Design the lower shell of a pocket case for folded glasses, about 75 x 30 x 14 mm; a lid with the same plan takes the upper part. 200,000 a year. Origin: centre of the underside, y to the rear, z up.

- The rims meet at z = 9.
- Hinge pin: 1.5 mm, along x at y = 17.8, z = 9. The lid's knuckles fill x = -26.9 to -18.1, -6.6 to -0.1 and 9.1 to 17.9; a coil spring needs -11.4 to -6.6. The pin must be held fast in this shell.
- The lid must stop at 92 degrees. Its rear wall is 0.6 thick, 0.8 ahead of the pin, and cut back 1.6 from its rim. A stop on the lid, 6.4 wide, shares the load: 5 N at the lid's edge, 34.8 mm from the pin.
- Front wall, at z = 6.7: a push button's neck, 15 x 1, and 1.2 mm rivets at x = ±29.

It lives in pockets, with sweat and keys.

At 200,000 a year a drawn tray pays for its tools. I use 0.6 mm aluminium 5052-H32, anodised against sweat. The plan is 83 x 34 mm with bowed ends and 5 mm corners, which leaves 32.8 mm between the long walls. The 4 mm floor radius ends well below the button slot, whose lower edge is at 6.05 mm, so the wall there is flat for piercing. The slot is 15.2 x 1.3 mm and the rivet holes are 1.3 mm.

Three tabs left on the rear rim are curled to a 1.6 mm bore. The first is shortened for the coil, and the last is closed to 1.46 mm to grip the pin. The middle one curls only 117 degrees, then runs 1.6 mm straight to meet the lid's rear edge. The rear wall is notched 1.6 mm deep, so the lid can swing.

The lid's 174 N mm, over 15.1 mm of stops, gives 192 MPa, about the yield. That needs a test.

The part in CadQuery (millimetres):

```python
"""Base."""

from math import acos, atan2, cos, degrees, hypot, radians, sin, sqrt
import cadquery as cq

LENGTH = 83
WIDTH = 34
BASE_DEPTH = 9
END_R, CORNER_R, FLOOR_R = 45, 5, 4
WALL = 0.6
PLAY = 0.1  # round punched parts
LID_OPEN = 92
KNUCKLE_PITCH, KNUCKLE_L, KNUCKLE_R, CURL = 9, 8.7, 1.4, 300
KNUCKLE_X = [k * KNUCKLE_PITCH for k in (-1.5, 0.5, 2.5)]  # three on each shell; the lid's, turned over, fall between the base's
NOTCH_L, NOTCH_DEPTH = 56, 1.6
PIN_D = 1.5
CRIMP = 0.04
STOP_TAIL = 1.6  # each shell's middle knuckle runs out straight and stops the other shell's rear edge
STOP_CURL = LID_OPEN + degrees(atan2(NOTCH_DEPTH, KNUCKLE_R - WALL) - acos(KNUCKLE_R / hypot(NOTCH_DEPTH, KNUCKLE_R - WALL)))
HINGE_Y = WIDTH / 2 - WALL + KNUCKLE_R
SPRING_ROOM = 2.3
LATCH_Z = 6.7
RIVET_X = 29
RIVET_HOLE = 1.3
BUTTON_T = 1
NECK_L = 15
BUTTON_SLOT = (NECK_L + 2 * PLAY, BUTTON_T + 3 * PLAY)


def tray(inset, top):
    """The solid that fills a shell, inset from its outer faces."""
    # Straight sides, bowed ends and round corners.
    end = LENGTH / 2 - inset
    y = WIDTH / 2 - inset
    x = LENGTH / 2 - END_R + sqrt((END_R - inset) ** 2 - y**2)
    return (
        cq.Workplane("XY", origin=(0, 0, inset))
        .moveTo(-x, -y)
        .lineTo(x, -y)
        .threePointArc((end, 0), (x, y))
        .lineTo(-x, y)
        .threePointArc((-end, 0), (-x, -y))
        .close()
        .extrude(top - inset)
        .edges("|Z")
        .fillet(CORNER_R - inset)
        .faces("<Z")
        .edges()
        .fillet(FLOOR_R - inset)
    )


def knuckle(start, end, depth, turn, tail, crimp):
    """A curled hinge tab, drawn along the pin, which lies at the origin of its section."""
    inner = KNUCKLE_R - WALL
    bore = (PIN_D - CRIMP) / 2 if crimp else inner  # closed onto the pin
    tip = radians(180 - turn)
    half = radians(180 - turn / 2)

    def at(r, angle, run=0):
        """A point on the curl, or straight on from it."""
        return (r * cos(angle) + run * sin(angle), r * sin(angle) - run * cos(angle))

    section = (
        cq.Workplane("YZ", origin=(start, HINGE_Y, depth))
        .moveTo(-KNUCKLE_R, -NOTCH_DEPTH)
        .lineTo(-KNUCKLE_R, 0)
        .threePointArc(at(KNUCKLE_R, half), at(KNUCKLE_R, tip))
    )
    if tail:
        section = section.lineTo(*at(KNUCKLE_R, tip, tail)).lineTo(*at(bore, tip, tail))
    section = section.lineTo(*at(bore, tip)).threePointArc(at(bore, half), (-bore, 0))
    if crimp:
        section = section.lineTo(-inner, 0)
    return section.lineTo(-inner, -NOTCH_DEPTH).close().extrude(end - start)


def knuckles(beside_spring):
    """Where a shell's three knuckles begin and end."""
    return [(x - KNUCKLE_L / 2, x + KNUCKLE_L / 2 - SPRING_ROOM * (n == beside_spring)) for n, x in enumerate(KNUCKLE_X)]


BASE_KNUCKLES = knuckles(0)


def shell(depth, tabs, crimped=False):
    """What base and lid share: the drawn tray and its three knuckles."""
    notch = cq.Workplane("XY", origin=(0, WIDTH / 2, depth)).box(NOTCH_L, 4 * WALL, 2 * NOTCH_DEPTH)
    part = tray(0, depth).cut(tray(WALL, depth)).cut(notch)
    for (start, end), form in zip(tabs, ((CURL, 0, False), (STOP_CURL, STOP_TAIL, False), (CURL, 0, crimped))):
        part = part.union(knuckle(start, end, depth, *form))
    return part


latch_holes = (
    cq.Sketch()
    .rect(*BUTTON_SLOT)
    .vertices()
    .fillet(PLAY)
    .reset()
    .push([(-RIVET_X, 0), (RIVET_X, 0)])
    .circle(RIVET_HOLE / 2)
)

base = shell(BASE_DEPTH, BASE_KNUCKLES, crimped=True).cut(
    cq.Workplane("XZ", origin=(0, -WIDTH / 2, LATCH_Z)).placeSketch(latch_holes).extrude(-WALL)
)

result = base
```
